Two upright rods guide the knife holder of a hand guillotine, one in each end housing. Heights are in mm above the housing's floor seat.

- Floor: 5.6 thick, with a 10 mm hole. A foot below it has an M6 stud that reaches 12 above the floor's underside.
- Upper boss: a 12.67 bore from 99 to 119, open at the top, with an M5 set screw at 112.
- The holder's bronze bush has a 12.73 bore when fitted. It slides 20 mm, and its top is at 75 when the knife is closed.
- A return spring of 17.6 inside diameter stands round the rod on the floor.
- Side load: 1.7 kN per rod, acting at height 77 with the knife closed.
- The holder must never bind, although the two housings are separate castings.
- Oiled now and then, on dusty, damp sites. 8,000 a year.

Binding settles the diameter. A stock 12.70 mm shaft would leave 0.03 mm in the bush. The rod is ground to 12.6 mm and chromed, which leaves about 0.11 mm and still passes the 12.67 mm boss.

The upper bearing takes 1.7 x 77 / 99 = 1.32 kN. Over the 24 mm down to the bush that makes 32 Nm, or about 163 MPa in a 12.6 mm rod. Hardened shaft steel carries this and resists wear.

The rod drops in from above. Its shoulder lands on the floor and a 9.98 mm step centres it in the 10 mm hole. The step is 5.3 mm long, shorter than the floor is thick, so the foot's stud in the M6 thread clamps the shoulder and not the step's end. A 0.8 mm neck under the shoulder clears the grinding wheel.

At 115.5 mm above the shoulder, the rod fills 16 mm of the boss and passes the set screw. Both ends are chamfered 0.5 mm.

CAD program (CadQuery, mm):

```python
"""Guide rod. Stands on its shoulder at z = 0."""

from math import radians, tan
import cadquery as cq

CORE = {4: 3.3, 5: 4.2, 6: 5, 8: 6.8, 12: 10.2}  # tap drills
DRILL_POINT = 118
BREAK = 0.5
ROD_D, ROD_L = 12.6, 115.5  # ground under 1/2 inch, so that both rods run free in the pressed-in bushes; length above the shoulder
STEP_D, STEP_L, NECK_D, NECK_W, ROD_THREAD = 9.98, 5.3, 9.5, 0.8, 15  # the foot bolt draws the shoulder onto the housing's floor


def tapped(at, m, thread):
    """A blind thread with the tap's run-out under it."""
    core = CORE[m] / 2
    depth = thread + m / 3
    return (
        cq.Workplane("XZ", origin=at)
        .polyline([
            (0, 0),
            (m / 2, 0),
            (m / 2, thread),
            (core, thread),
            (core, depth),
            (0, depth + core / tan(radians(DRILL_POINT / 2))),
        ])
        .close()
        .revolve(360, (0, 0), (0, 1))
    )


result = (
    cq.Workplane("XY", origin=(0, 0, -STEP_L))
    .circle(STEP_D / 2).extrude(STEP_L - NECK_W)
    .faces(">Z").workplane().circle(NECK_D / 2).extrude(NECK_W)
    .faces(">Z").workplane().circle(ROD_D / 2).extrude(ROD_L)
    .faces("<Z or >Z").edges().chamfer(BREAK)
    .cut(tapped((0, 0, -STEP_L), 6, ROD_THREAD))
)
```
